Pots are picked up between two swinging fingers. The opposite one touches the rim at a single point, so this one must keep the pot from rolling sideways.

- Mounting: on top of a jaw 8 mm wide that ends 30 mm from its pivot, with M3 threads at 17 and 25 mm. The top lies 3 mm above the pivot.
- Motion: from level down to 64°. The pot's middle is 8 mm inboard of the pivot.
- Pots: 70 to 190 mm across the rim, held from below it.
- At close spacing the next gripper's finger, 14 mm wide, passes through the middle of this one, its tip coming to 37 mm from this one's pivot, and needs 5 mm free on each side.
- Load: the pot pushes outward with up to 18 N at 90 mm below the pivot, or 30 N at 44 mm.
- Surroundings: wet soil, fertiliser.
- Yearly need: 400, eight for each robot.

Two prongs answer both needs: they touch the rim at two points, which centres the pot, and the neighbour's finger passes between them. The gap is 30 mm, so a 14 mm finger has 8 mm on each side. Prongs 8 mm wide make the fork 46 mm across.

The root starts 14 mm wide and flares to nearly the full width at the outer screw. The gap starts 2 mm past the jaw's end. There 30 N × 40 mm = 1.2 N m bends 16 × 2² / 6 = 10.7 mm³ to 112 N/mm², which 304 stainless carries.

It is laser-cut from 2 mm sheet and bent twice across both prongs: 16° down at 40 mm, then 110° after a 55 mm run. The 7 mm toes swing from 98 to 29 mm off the pot's middle, which covers the range of rims.

CAD program (CadQuery, mm):

```python
"""Fork finger. x = 0 is the jaw's pivot; z = 0 is the jaw's top, 3 above the pivot."""

import math
import cadquery as cq

CLEARANCE = {3: 3.4, 4: 4.5, 5: 5.5, 6: 6.6, 8: 9, 10: 11, 12: 13.5}
JAW_LUG = (30, 8, 6)
JAW_HOLES = (17, 25)
FINGER_THICK, FINGER_ROOT, FINGER_KNEE, FINGER_BEND, FINGER_RUN = 2, 12, 40, 16, 55
FINGER_HOOK, FINGER_TOE, TONGUE_WIDTH, FORK_WIDTH, FORK_GAP = 110, 7, 14, 46, 30  # the toes catch under the rims of pots from 70 to 190 across

INNER, OUTER = FINGER_THICK, 2 * FINGER_THICK  # sheet is bent at a radius of its thickness
TOE_ANGLE = FINGER_BEND + FINGER_HOOK
BEYOND = 120  # clear of the hook


def bend(radius, start, end):
    """The step in x and z along a bend, between two downward slopes."""
    a, b = math.radians(start), math.radians(end)
    return radius * (math.sin(b) - math.sin(a)), radius * (math.cos(b) - math.cos(a))


# The folded sheet, from the side
folded = (
    cq.Workplane("XZ")
    .moveTo(FINGER_ROOT, FINGER_THICK)
    .lineTo(FINGER_KNEE, FINGER_THICK)
    .tangentArcPoint(bend(OUTER, 0, FINGER_BEND))
    .polarLine(FINGER_RUN, -FINGER_BEND)
    .tangentArcPoint(bend(OUTER, FINGER_BEND, TOE_ANGLE))
    .polarLine(FINGER_TOE, -TOE_ANGLE)
    .polarLine(FINGER_THICK, 270 - TOE_ANGLE)
    .polarLine(FINGER_TOE, 180 - TOE_ANGLE)
    .tangentArcPoint(bend(INNER, TOE_ANGLE, FINGER_BEND))
    .polarLine(FINGER_RUN, 180 - FINGER_BEND)
    .tangentArcPoint(bend(INNER, FINGER_BEND, 0))
    .lineTo(FINGER_ROOT, 0)
    .close()
    .extrude(FORK_WIDTH, both=True)
)

# Its two prongs centre the pot against the opposite finger.
side = [
    (FINGER_ROOT, TONGUE_WIDTH / 2),
    (JAW_LUG[0] - 6, FORK_WIDTH / 2),
    (BEYOND, FORK_WIDTH / 2),
    (BEYOND, FORK_GAP / 2),
    (JAW_LUG[0] + 2, FORK_GAP / 2),
]
plan = (
    cq.Workplane("XY")
    .polyline([(x, -y) for x, y in side] + side[::-1])
    .close()
    .extrude(100, both=True)
)

finger = folded.intersect(plan)

# Corners: shoulders, root, gap and toes
finger = finger.edges("|Z").edges("<Y or >Y").fillet(8)
finger = finger.edges("|Z").edges("<X").fillet(2)
finger = finger.edges("|Z").edges(">X").fillet(3)
finger = finger.faces("<Z").edges("not |Y").fillet(2)

# Screw holes to the jaw
result = (
    finger.faces(">Z")
    .workplane(origin=(0, 0, 0))
    .pushPoints([(x, 0) for x in JAW_HOLES])
    .hole(CLEARANCE[3], FINGER_THICK)
)
```
